When a robot's elbow runs past its range, a pair of polyurethane buffers takes the blow. Design what stands between each buffer and its block: it must hold in normal use, and give way in a crash before the castings suffer.

The block has a round socket, 20.1 mm wide and 4 deep, in which the part must stay put. The buffer is 25 mm across, with an M6 stud 10 mm long, and its back must stand 32 mm from the block's face. The neighbouring buffer is 26 mm away, centre to centre.

At the drive's peak each part carries 2.9 kN and mustn't yield. In a crash the pair should take about 200 J in no more than 20 mm, at under 10 kN each. It's replaced afterwards. Indoors; 1200 a year.

A thin tube that folds like a concertina takes energy at a nearly even force, in little length. Soft 6061-T4 folds without splitting, and the part is turned, tapped and drilled out from bar.

The outside is 20 mm, which leaves 0.05 mm all round for glue in the socket. With a 1.2 mm wall the section is π × 18.8 × 1.2 ≈ 71 mm², so 2.9 kN gives 41 MPa, well below yield. Once it folds, the tube should hold about 7.5 kN on average. Over 17 mm that's about 127 J each, or 255 J for the pair. The force is an estimate, to be tested on a press.

A plain tube's first fold would take more, as the whole section must yield: 71 mm² at a typical 145 MPa is 10.3 kN, and the metal hardens from there. That passes the 10 kN limit by at least 0.3 kN. So the tube has a groove round its outside, 0.3 mm deep and 6 mm wide, starting 2 mm from the block's face. The 0.9 mm wall left there has π × 18.5 × 0.9 ≈ 52 mm², which yields at about 7.6 kN and carries the drive's 2.9 kN at 55 MPa. It can harden to about 190 MPa before the force reaches 10 kN. The groove costs at most 16 J a tube, which leaves about 220 J for the pair. The press must show the first peak as well as the average.

The top 8 mm stay solid for the buffer's M6 thread, which runs through into the hollow because the stud is 10 long. That leaves 24 mm of thin tube outside the block, enough for the 17 mm stroke.

The model, in build123d:

```python
"""A3 crush tube."""

import math
from collections import namedtuple
from dataclasses import dataclass
from build123d import *

LEAD_IN = 0.8
DRILL_POINT = 140
Thread = namedtuple("Thread", "pitch clear head key bore")
METRIC = {3: Thread(0.5, 3.4, 5.5, 2.5, 6.5), 4: Thread(0.7, 4.5, 7, 3, 8), 5: Thread(0.8, 5.5, 8.5, 4, 10), 6: Thread(1, 6.6, 10, 5, 11),
          8: Thread(1.25, 9, 13, 6, 15), 10: Thread(1.5, 11, 16, 8, 18), 12: Thread(1.75, 13.5, 18, 10, 20)}
WAYS = {"+X": ((1, 0, 0), (0, 1, 0)), "-X": ((-1, 0, 0), (0, -1, 0)), "+Y": ((0, 1, 0), (-1, 0, 0)),
        "-Y": ((0, -1, 0), (1, 0, 0)), "+Z": ((0, 0, 1), (1, 0, 0)), "-Z": ((0, 0, -1), (1, 0, 0))}


def facing(way, level, at=(0, 0)):
    """The plane that looks along `way` at that coordinate; `at` holds the other two coordinates."""
    a, b = at
    origin = {"X": (level, a, b), "Y": (a, level, b), "Z": (a, b, level)}[way[1]]
    return Plane(origin, x_dir=WAYS[way][1], z_dir=WAYS[way][0])


def on(way, level, at=(0, 0), turn=0):
    return facing(way, level, at).location * Rot(0, 0, turn)


def lathed(profile):
    """The solid of an (r, z) profile about Z."""
    return Solid.revolve(Face(Wire.make_polygon([(r, 0, z) for r, z in profile])), 360, Axis.Z)


def stepped(outside, inside=(), chamfer=0.5):
    """The (r, z) profile of a turned piece from (diameter, from, to) steps, with every outer corner chamfered."""
    points = [p for d, z0, z1 in outside for p in ((d / 2, z0), (d / 2, z1))]
    points += [p for d, z0, z1 in reversed(inside) for p in ((d / 2, z1), (d / 2, z0))] or [(0, outside[-1][2]), (0, outside[0][1])]
    profile = []
    for (r0, z0), (r, z), (r1, z1) in zip(points[-1:] + points, points, points[1:] + points[:1]):
        before, after = math.hypot(r - r0, z - z0), math.hypot(r1 - r, z1 - z)
        c = min(chamfer, 0.4 * before, 0.4 * after)
        if r and c > 0.15 and (r - r0) * (z1 - z) > (z - z0) * (r1 - r):
            profile += [(r + (r0 - r) * c / before, z + (z0 - z) * c / before), (r + (r1 - r) * c / after, z + (z1 - z) * c / after)]
        else:
            profile.append((r, z))
    return profile


def turn_up(profile, mode=Mode.ADD):
    """Revolves an (r, z) profile about Z in the part that is being built."""
    with BuildSketch(Plane.XZ, mode=Mode.PRIVATE) as half:
        Polygon(*profile, align=None)
    revolve(half.sketch, Axis.Z, mode=mode)


@dataclass(frozen=True)
class Bore:
    """A round seat sunk from a face; without depth, a round face. cored: the opening that is there already."""
    way: str
    level: float
    d: float
    depth: float = 0
    at: tuple = (0, 0)
    cored: float = 0
    fit: bool = False
    above: float = 0

    def cutters(self):
        r, lead = self.d / 2, LEAD_IN * self.fit
        mouth = [(r, -lead), (r + lead, 0)] if lead else [(r, self.above)]
        return [on(self.way, self.level, self.at) * lathed([(0, -self.depth), (r, -self.depth), *mouth, (0, self.above)])]


@dataclass(frozen=True)
class Holes:
    """Drilled holes; depth is that of the full diameter, or of the thread. head: a counterbore (diameter, depth)."""
    way: str
    level: float
    spots: list
    d: float
    depth: float
    tap: bool = False
    ream: bool = False
    head: tuple = None
    above: float = 0
    spare: float = 1  # how far the drill goes past a reamer
    fine: float = 0  # a thread's pitch, if it isn't the coarse one

    @property
    def pitch(self):
        return self.fine or METRIC[self.d].pitch

    @property
    def drill(self):
        return round((self.d - self.pitch) * 20 + 0.01) / 20 if self.tap else round(self.d - 0.2 * self.ream, 2)

    @property
    def tip(self):
        """Depth of the drill's point."""
        shoulder = self.depth + (2 * self.pitch if self.tap else self.spare * self.ream)
        return shoulder + self.drill / 2 / math.tan(math.radians(DRILL_POINT / 2))

    def cutters(self):
        r, core = self.d / 2, self.drill / 2
        profile = [(0, -self.tip), (core, core / math.tan(math.radians(DRILL_POINT / 2)) - self.tip)]
        profile += [(core, -self.depth)] * (self.spare > 0) + [(r, -self.depth)] if r > core else []
        profile += [(r, -self.head[1]), (self.head[0] / 2, -self.head[1]), (self.head[0] / 2, self.above)] if self.head else [(r, self.above)]
        hole = lathed([*profile, (0, self.above)])
        return [on(self.way, self.level, at) * hole for at in self.spots]


def tapped(way, level, spots, size, reach, above=0, fine=0):
    """Threads for screws that reach so far in."""
    return Holes(way, level, spots, size, reach + 2 * METRIC[size].pitch, tap=True, above=above, fine=fine)


def machine(features):
    """Cuts faces and seats, and then holes, in the part that is being built."""
    for drilled in (False, True):
        cutters = [cutter for feature in features if isinstance(feature, Holes) == drilled for cutter in feature.cutters()]
        if cutters:
            add(cutters, mode=Mode.SUBTRACT, clean=False)


def turned_piece(profile, features=()):
    with BuildPart() as piece:
        turn_up(profile)
        machine(features)
    return piece.part


CRUSH_TUBES, CRUSH_D, CRUSH_HEAD, CRUSH_SUNK = {"A2": (2, 48), "A3": (1.2, 32)}, 20, 8, 4
FOLD_GROOVES = {"A3": (0.3, 2, 8)}  # the first fold starts in it: its depth, and its two ends from the block's face


def crush_tube(axis):
    """Its profile, with z = 0 at the block's face; then the buffer's thread in its head, and its hollow."""
    wall, out = CRUSH_TUBES[axis]
    outside = [(CRUSH_D, -CRUSH_SUNK, out)]
    if axis in FOLD_GROOVES:
        depth, low, high = FOLD_GROOVES[axis]
        outside = [(CRUSH_D, -CRUSH_SUNK, low), (CRUSH_D - 2 * depth, low, high), (CRUSH_D, high, out)]
    hollow = Bore("-Z", -CRUSH_SUNK, CRUSH_D - 2 * wall, CRUSH_SUNK + out - CRUSH_HEAD)
    return stepped(outside, chamfer=0.3), [tapped("+Z", out, [(0, 0)], 6, CRUSH_HEAD), hollow]


result = turned_piece(*crush_tube('A3'))
```
